This case section separates a servo's motor from its gears and holds both in line. Millimetres from the case centre; lower joint z 0, upper z 5.7, outline 39x20.

- Motor, x 9.05: Ø17 can, face z 2.1, nose 6x1, M1.6 screws at y ±5.5, pinion Ø3.5 at z 4.1–6.1.
- Potentiometer, x −9.7: Ø11, front z 3, bush Ø4.4, shaft Ø3 upwards; ears z −0.5, screws at x −4.3, y ±5.4.
- Output bearing above it: bore 6, z 6.4–8.9, 190 N sideways.
- Centre pin, x 0.8: bush 4x1.8, top z 4.7; wheel Ø14.2 at z 4.75–5.95 meets the motor pinion.
- Second pin, x 9.8: Ø1.99, foot z 6.9; its wheel has a Ø7.6 hollow, z 6.3–9.5.
- Case screws: 1.8, at (±16.95, ±7.45).
- Below: 1.8 locating holes at (1.2, ±7.6). Above: cover, 36.6x17.6 inside.

Both joints must resist splash. 10,000 a year.

All the lower seats belong in one piece, so that one mould sets the gear centres at that end. I mould it in PA6-GF30, parted at the top face.

The bearing sits on a 6 mm spigot above a 6.5 mm boss. The 190 N acts 1.95 mm above the plinth. With the 3.4 mm shaft hole through the boss, that bends it to about 15 MPa. The 12 mm plinth, cut away beside the first wheel, spreads the load into the 1.3 mm floor.

The second pin stands almost over the motor pinion. A raised support therefore bridges a 4.4 mm pinion room and rises into the wheel's hollow. The pin is pressed into a 1.97 mm hole, 2.55 mm deep. A round cut for the first wheel opens the side of the pinion room, so the two can mesh.

Lips 2 mm high guide the cover, and two pegs locate the part below. Each joint face has a groove 0.75 x 0.46 mm for a 0.6 mm O-ring. The potentiometer bears on two screw bosses.

The part in CadQuery (millimetres):

```python
"""Gear deck. Origin: the middle of the case's underside, 19 mm below the lower joint, so each z here is the brief's plus 19."""

import cadquery as cq

CASE_L, CASE_W, CASE_R = 39, 20, 0.8
WALL = 1.2
ROOM_L, ROOM_W = CASE_L - 2 * WALL, CASE_W - 2 * WALL
SEAL_WALL = 1.7
DRAFT = 0.6  # degrees
ROOT_R = 0.4  # inside corners of the mouldings
BURY = 0.4  # how far a boss reaches past the cover's inside outline
Z_DECK = 19.0
Z_COVER = 24.7
MESH_1 = (0.3, 9, 46, 0.06)
MESH_2 = (0.3, 11, 49, 0.05)
MESH_4 = (0.5, 10, 32, 0.05)
PRESSURE_ANGLE, SHIFT = 20, 0.4  # pinions are shifted out, wheels in
PINION_BACKLASH = 0.01  # the rest comes off the wheel's teeth


def centres(mesh):
    return mesh[0] * (mesh[1] + mesh[2]) / 2


def wheel_of(mesh):
    return mesh[0], mesh[2], -SHIFT, PRESSURE_ANGLE, round(mesh[3] - PINION_BACKLASH, 3)


def tip_d(gear):
    return gear[0] * (gear[1] + 2 + 2 * gear[2])


X_OUT = -9.7
X_CENTRE = X_OUT + centres(MESH_4)
X_SECOND = X_CENTRE + centres(MESH_2)
X_MOTOR = X_CENTRE + centres(MESH_1)
GEAR_ROOM = 0.25  # between tooth tips and the case
PIN_D = 1.99
PIN_SEAT_D = 1.97  # press fit of the second pin in the deck
BUSH_D = 4.0
BUSH_L = 1.8
BUSH_GRIP = 0.04
BUSH_BOSS_D = 6.2
Z_LOWER_BUSH = 21.9
Z_SECOND_PIN = 25.9
END_PLAY = 0.05  # under each gear, with 0.1 over the top ones; gears that overlap stay 0.15 apart at the ends of their float
EDGE = 0.1  # small clearance
DOME_H = 5.6
DOME_TOP = 2.4
Z_SECOND = 25.3
BEARING_BORE = 6
BEARING_W = 2.5
Z_LOWER_BEARING = 25.4
SHOULDER_D = 6.5
RELIEF_H = 0.2
SCREW_X, SCREW_Y = 16.95, 7.45
CORNERS = [(sx * SCREW_X, sy * SCREW_Y) for sx in (-1, 1) for sy in (-1, 1)]
SCREW_CLEAR, SCREW_PILOT, CORNER_BOSS_R = 2.0, 1.55, 1.95
PEGS = [(1.2, -7.6), (1.2, 7.6)]
PEG_D = 1.65
PEG_H = 1.4
PEG_BOSS_D = 3.0
SEAL_DEPTH = 0.46
SEAL_WIDTH = 0.75
SEAL_R = 1.35  # a case seal is stretched 4% round its groove's inner wall, which passes the screws at this radius
Z_FLOOR_UNDER, Z_FLOOR = 22.2, 23.5
LIP_T, LIP_H, SIDE_LIP_L, END_LIP_L, END_LIP_PITCH = 0.85, 2.0, 28, 2.2, 7.6  # the lips guide the cover before the pins reach its bushes
LIP_LEAD, LIP_ANGLE = 1.1, 20
PLINTH_D, Z_PLINTH = 12, 24.7  # spreads the lower bearing's side load into the floor
TOWER_D, Z_TOWER, POST_D, PINION_ROOM_D, Z_PINION_ROOM = 7.0, 26.4, 4.8, 4.4, 25.3
NOSE_SEAT_D, MOTOR_PAD_D = 8.2, 4.0
PILOT_PLAY = 0.02  # of the motor's nose and the potentiometer's bush in their seats
MOTOR_ROOM_D = 17.1  # where the can passes the deck's walls
WELL_T, WELL_H, POT_BOSS_D = 1.0, 2.0, 4.0
LEAD_IN = 0.3
Z_MOTOR_FACE = 21.1
MOTOR_NOSE_D = 6
MOTOR_NOSE_H = 1.0
MOTOR_SCREWS = [(0, -5.5), (0, 5.5)]
MOTOR_SCREW_CLEAR = 1.8
POT_D, POT_H, POT_BUSH_D, POT_BUSH_H, POT_SHAFT_D = 11, 4.3, 4.4, 0.9, 3.0
POT_EARS = [(5.4, -5.4), (5.4, 5.4)]
POT_EAR_T = 0.8
Z_POT = 22.0  # its front face: it bears on its ears alone
Z_POT_EARS = Z_POT - POT_H + POT_EAR_T


def level(z):
    return cq.Workplane("XY", origin=(0, 0, z))


def discs(d, z, places=((0, 0),), x=0):
    return level(z).pushPoints([(x + px, py) for px, py in places]).circle(d / 2)


def slab(length, width, radius, z):
    return level(z).placeSketch(cq.Sketch().rect(length, width).vertices().fillet(radius))


def corner_blocks(radius, z, height, taper=0, reach=BURY - WALL):
    """Round towards the middle of the case, about each case screw; they end at reach beyond its outside."""
    x0, y0 = SCREW_X - radius, SCREW_Y - radius
    x1, y1 = CASE_L / 2 + reach, CASE_W / 2 + reach
    outline = (
        cq.Sketch()
        .push([((x0 + x1) / 2, (y0 + y1) / 2)])
        .rect(x1 - x0, y1 - y0)
        .reset()
        .vertices("<XY")
        .fillet(radius)
    )
    block = level(z).placeSketch(outline).extrude(height, taper=taper)
    return block.mirror("YZ", union=True).mirror("XZ", union=True)


def peg_bosses(z, height, taper):
    x, y = PEGS[1]
    y0, y1 = y - PEG_BOSS_D / 2, ROOM_W / 2 + BURY
    outline = (
        cq.Sketch()
        .push([(x, (y0 + y1) / 2)])
        .rect(PEG_BOSS_D, y1 - y0)
        .reset()
        .vertices("<Y")
        .fillet(PEG_BOSS_D / 2 - 0.3)
    )
    return level(z).placeSketch(outline).extrude(height, taper=taper).mirror("XZ", union=True)


def seal_groove(z):
    outer, inner = [
        slab(2 * (SCREW_X + r), 2 * (SCREW_Y + r), r, z).extrude(SEAL_DEPTH)
        for r in (SEAL_R + SEAL_WIDTH, SEAL_R)
    ]
    return outer.cut(inner)


def room(z_mouth, z_end, wall):
    """The hollow of a moulded section, drafted, and rounded where the walls meet its floor or ceiling."""
    return (
        slab(CASE_L - 2 * wall, CASE_W - 2 * wall, CASE_R, z_mouth)
        .extrude(z_end - z_mouth, taper=DRAFT)
        .faces(cq.selectors.NearestToPointSelector((0, 0, z_end)))
        .edges()
        .fillet(ROOT_R)
    )


def first_wheel_room(z):
    return discs(tip_d(wheel_of(MESH_1)) + 2 * GEAR_ROOM, z, x=X_CENTRE)


def lips():
    """They stand inside the cover's walls, and their outer faces lead it in."""
    block = (
        slab(ROOM_L - EDGE, ROOM_W - EDGE, CASE_R, Z_COVER)
        .extrude(LIP_H - LIP_LEAD, taper=DRAFT)
        .faces(">Z")
        .wires()
        .toPending()
        .extrude(LIP_LEAD, taper=LIP_ANGLE)
    )
    bars = (
        level(Z_COVER)
        .rarray(1, ROOM_W - EDGE, 1, 2)
        .rect(SIDE_LIP_L, 2 * LIP_T)
        .rarray(ROOM_L - EDGE, END_LIP_PITCH, 2, 2)
        .rect(2 * LIP_T, END_LIP_L)
        .extrude(LIP_H, taper=DRAFT)
    )
    return block.intersect(bars)


out, motor, second = [(X_OUT, 0)], [(X_MOTOR, 0)], [(X_SECOND, 0)]
z_post = Z_SECOND + DOME_H - DOME_TOP - END_PLAY
z_spigot = Z_LOWER_BEARING + BEARING_W - RELIEF_H
under_room, cover_lips = room(Z_DECK, Z_FLOOR_UNDER, SEAL_WALL), lips()

deck = slab(CASE_L, CASE_W, CASE_R, Z_COVER).extrude(Z_DECK - Z_COVER, taper=DRAFT)

# top: sunken floor, corner pads and the lips that locate the cover
deck = (
    deck.cut(slab(ROOM_L - 2 * LIP_T - EDGE, ROOM_W - 2 * LIP_T - EDGE, CASE_R, Z_FLOOR).extrude(Z_COVER - Z_FLOOR))
    .union(corner_blocks(CORNER_BOSS_R, Z_FLOOR, Z_COVER - Z_FLOOR))
    .union(cover_lips)
)

# boss for the lower bearing; raised support of the second pin, over the motor pinion
deck = (
    deck.union(discs(PLINTH_D, Z_FLOOR, out).extrude(Z_PLINTH - Z_FLOOR, taper=30))
    .union(discs(SHOULDER_D, Z_FLOOR, out).extrude(Z_LOWER_BEARING - Z_FLOOR))
    .union(discs(BEARING_BORE, Z_LOWER_BEARING, out).extrude(z_spigot - Z_LOWER_BEARING - LEAD_IN))
    .union(discs(BEARING_BORE, z_spigot - LEAD_IN, out).extrude(LEAD_IN, taper=30))
    .union(discs(TOWER_D, Z_FLOOR, second).extrude(Z_TOWER - Z_FLOOR, taper=3))
    .union(discs(POST_D, Z_TOWER, second).extrude(z_post - Z_TOWER, taper=DRAFT))
    .cut(first_wheel_room(Z_FLOOR).extrude(z_post - Z_FLOOR))
)

# underside: room, corner bosses and the pegs that enter the part below
deck = (
    deck.cut(under_room)
    .cut(discs(MOTOR_ROOM_D, Z_DECK, motor).extrude(Z_MOTOR_FACE + EDGE - Z_DECK, taper=DRAFT))
    .union(corner_blocks(CORNER_BOSS_R, Z_FLOOR_UNDER, Z_DECK - Z_FLOOR_UNDER, DRAFT))
    .union(peg_bosses(Z_FLOOR_UNDER, Z_DECK - Z_FLOOR_UNDER, DRAFT))
    .union(discs(PEG_D, Z_DECK, PEGS).extrude(LEAD_IN - PEG_H))
    .union(discs(PEG_D, Z_DECK - PEG_H + LEAD_IN, PEGS).extrude(-LEAD_IN, taper=30))
)

# seat of the motor and boss of the centre bush
seat_h = Z_FLOOR_UNDER - Z_MOTOR_FACE
deck = (
    deck.union(discs(NOSE_SEAT_D, Z_MOTOR_FACE, motor).extrude(seat_h))
    .union(
        level(Z_MOTOR_FACE)
        .pushPoints(motor)
        .slot2D(2 * MOTOR_SCREWS[1][1] + MOTOR_PAD_D, MOTOR_PAD_D, 90)
        .extrude(seat_h)
    )
    .union(discs(BUSH_BOSS_D, Z_MOTOR_FACE, x=X_CENTRE).extrude(seat_h))
)

# well and screw bosses of the potentiometer
deck = (
    deck.union(discs(POT_D + 2 * WELL_T + EDGE, Z_FLOOR_UNDER, out).extrude(-WELL_H, taper=DRAFT))
    .union(discs(POT_BOSS_D, Z_FLOOR_UNDER, POT_EARS, X_OUT).extrude(Z_POT_EARS - Z_FLOOR_UNDER, taper=DRAFT))
    .cut(discs(POT_D + 2 * EDGE, Z_POT_EARS, out).extrude(Z_FLOOR_UNDER - Z_POT_EARS, taper=DRAFT))
    .cut(discs(SCREW_PILOT, Z_POT_EARS, POT_EARS, X_OUT).extrude(Z_FLOOR - Z_POT_EARS, taper=DRAFT / 2))
)

# holes, seats and seal grooves
deck = (
    deck.cut(discs(POT_BUSH_D + PILOT_PLAY, Z_FLOOR_UNDER, out).extrude(POT_BUSH_H + EDGE))
    .cut(discs(POT_BUSH_D + LEAD_IN, Z_FLOOR_UNDER, out).extrude(LEAD_IN, taper=35))
    .cut(discs(POT_SHAFT_D + 4 * EDGE, Z_FLOOR_UNDER, out).extrude(z_spigot - Z_FLOOR_UNDER, taper=DRAFT))
    .cut(discs(MOTOR_NOSE_D + PILOT_PLAY, Z_MOTOR_FACE, motor).extrude(MOTOR_NOSE_H + EDGE))
    .cut(discs(MOTOR_NOSE_D + 2 * LEAD_IN, Z_MOTOR_FACE, motor).extrude(LEAD_IN, taper=45))
    .cut(discs(PINION_ROOM_D, Z_MOTOR_FACE, motor).extrude(Z_PINION_ROOM - Z_MOTOR_FACE, taper=DRAFT))
    .cut(discs(MOTOR_SCREW_CLEAR, Z_MOTOR_FACE, MOTOR_SCREWS, X_MOTOR).extrude(Z_FLOOR - Z_MOTOR_FACE))
    .cut(discs(BUSH_D - BUSH_GRIP, Z_LOWER_BUSH, x=X_CENTRE).extrude(BUSH_L))
    .cut(discs(BUSH_D + LEAD_IN, Z_FLOOR, x=X_CENTRE).extrude(-LEAD_IN, taper=35))
    .cut(discs(PIN_SEAT_D, Z_SECOND_PIN, second).extrude(z_post - Z_SECOND_PIN))
    .cut(discs(PIN_D + LEAD_IN, z_post, second).extrude(-LEAD_IN, taper=35))
    .cut(discs(SCREW_CLEAR + EDGE, Z_DECK, CORNERS).extrude(Z_COVER - Z_DECK, taper=DRAFT))
    .cut(seal_groove(Z_DECK))
    .cut(seal_groove(Z_COVER - SEAL_DEPTH))
)

result = deck
```
